This pinion drives the knee of a robot leg through a 24-tooth crown gear, module 1, 20 degrees, at 2:1. The crown's flanks will be generated from your teeth.

Measure from the gearbox's face, along its shaft. The shaft is 5 mm in diameter with a flat 2 mm from its axis, and ends at 9.8 mm. A 1.5 mm cross hole, square to the flat, lies at 3.8 mm. The crown's axis crosses the shaft's line at 20 mm. Its teeth lie 12 to 13.8 mm from that axis, and its tooth floor is 7.55 mm from the shaft's axis.

The gearmotor is changed with the pinion on it, through a 15 mm hole. The pinion sees up to 0.52 N m in both directions, with shocks in landing, and runs in grease. Six a year.

A ratio of 2:1 against 24 teeth means 12 teeth, and a plain 12-tooth gear at 20 degrees is undercut. A profile shift of 0.3 just cures that. The tips then measure 14.6 mm, which still passes the 15 mm hole and leaves 0.25 mm to the crown's floor.

At 0.52 N m the teeth carry 0.52 / 0.006 = 87 N on the crown's 1.8 mm width, and landings add shocks. I take 16MnCr5, hobbed and then case-hardened. The teeth are 4 mm wide, so they cover the crown's with room at both ends.

An 8 mm hub behind the teeth brings the length to 8 mm. A spring pin crosses hub and shaft at the shaft's hole, 2 mm from the hub's end and clear of the teeth. The bore is broached with a flat and has 0.06 mm of play, which retaining compound fills.

CAD program (build123d, mm):

```python
"""Knee pinion. Its toothed end lies on z = 0, level with the shaft's end 9.8 mm from the gearbox's face; z runs back toward the gearbox."""

import math
from collections import namedtuple
from build123d import *

MODULE = 1
PRESSURE_ANGLE = 20
Pinion = namedtuple("Pinion", "teeth shift width hub_d length")
KNEE_PINION = Pinion(12, 0.3, 4, 8, 8)
TOOTH_H = 2.25 * MODULE
GEARBOX_SHAFT = 5
GEARBOX_FLAT = 2
GLUE_PLAY = 0.06
PINION_BORE, PINION_FLAT = GEARBOX_SHAFT + GLUE_PLAY, GEARBOX_FLAT + GLUE_PLAY / 2  # the gearboxes' shafts come at their full size
PIN_D = 1.5
PIN_INSET = 2
Bore = namedtuple("Bore", "at way d depth tap threaded sink", defaults=(0, 0, 0))
DOWN = (0, 0, -1)


def polar(r, angle, z=0):
    return (r * math.cos(math.radians(angle)), r * math.sin(math.radians(angle)), z)


def drill(holes):
    """Cuts a list of holes into the part that is being built."""
    cutters = []
    for h in holes:
        wide, start = (h.tap or h.d) / 2, Plane(h.at, z_dir=h.way)
        mouth = [(h.sink / 2, 0), (wide, h.sink / 2 - wide)] if h.sink else [(wide, 0)]
        step = [(wide, h.threaded), (h.d / 2, h.threaded)] if 0 < h.threaded < h.depth else []
        side = [(0, 0), *mouth, *step, (h.d / 2 if step else wide, h.depth), (0, h.depth)]
        cutters.append(start * Solid.revolve(Face(Wire.make_polygon([(r, 0, z) for r, z in side])), 360, Axis.Z))
    add(cutters, mode=Mode.SUBTRACT)


def outline(points, plane=Plane.XY, radius=0):
    with BuildSketch(plane) as sketch:
        Polygon(*points, align=None)
        if radius:
            fillet(sketch.vertices(), radius)
    return sketch.sketch


def lathe(outside, inside=(), plane=Plane.XZ):
    """Half the section of a round piece, from lists of (diameter, height) that both run upward."""
    inside = inside or [(0, outside[0][1]), (0, outside[-1][1])]
    return outline([(d / 2, z) for d, z in (*outside, *inside[::-1])], plane)


def d_bore(d, flat, z, clock=0):
    with BuildSketch(Plane.XY.offset(z).rotated((0, 0, clock))) as sketch:
        Circle(d / 2)
        split(bisect_by=Plane.YZ.offset(flat), keep=Keep.BOTTOM)
    return sketch.sketch


def tooth_angle(pinion, r):
    """Half the angle that a pinion's tooth takes up at this radius."""
    alpha = math.radians(PRESSURE_ANGLE)
    local = math.acos(min(1, MODULE * pinion.teeth / 2 * math.cos(alpha) / r))
    return (math.pi / 2 + 2 * pinion.shift * math.tan(alpha)) / pinion.teeth + math.tan(alpha) - alpha - math.tan(local) + local


def tip_radius(pinion):
    return MODULE * (pinion.teeth / 2 + 1 + pinion.shift)


def pinion_blank(p):
    tip = 2 * tip_radius(p)
    return [(tip, 0), (tip, p.width), (p.hub_d + 1, p.width), (p.hub_d, p.width + 0.5), (p.hub_d, p.length)]


def pin_hole(d, z, clock=0):
    """The hole for a spring pin, across a hub or a shaft of this diameter."""
    return Bore(polar(d / 2, clock, z), polar(-1, clock), PIN_D, d)


def pinion_pin(p):
    return pin_hole(p.hub_d, p.length - PIN_INSET)


p = KNEE_PINION

tip, root = tip_radius(p), tip_radius(p) - TOOTH_H
base = max(MODULE * p.teeth / 2 * math.cos(math.radians(PRESSURE_ANGLE)), root + 0.1)
with BuildPart() as gear:
    with BuildSketch():
        with BuildLine():
            for i in range(p.teeth):
                def flank(r, side, tooth=i):
                    return polar(r, 360 * tooth / p.teeth + side * math.degrees(tooth_angle(p, max(r, base))))[:2]
                for side in (-1, 1):
                    Line(flank(root, side), flank(base, side))
                    ThreePointArc(flank(base, side), flank((base + tip) / 2, side), flank(tip, side))
                RadiusArc(flank(tip, -1), flank(tip, 1), -tip)
                RadiusArc(flank(root, 1), flank(root, -1, i + 1), -root)
        make_face()
    extrude(amount=p.width)
    revolve(lathe(pinion_blank(p)[2:]), Axis.Z)
    extrude(d_bore(PINION_BORE, PINION_FLAT, 0), p.length, mode=Mode.SUBTRACT)
    drill([Bore((0, 0, p.length), DOWN, 3.9, 1, sink=PINION_BORE + 0.6), pinion_pin(p)])

result = gear.part
```
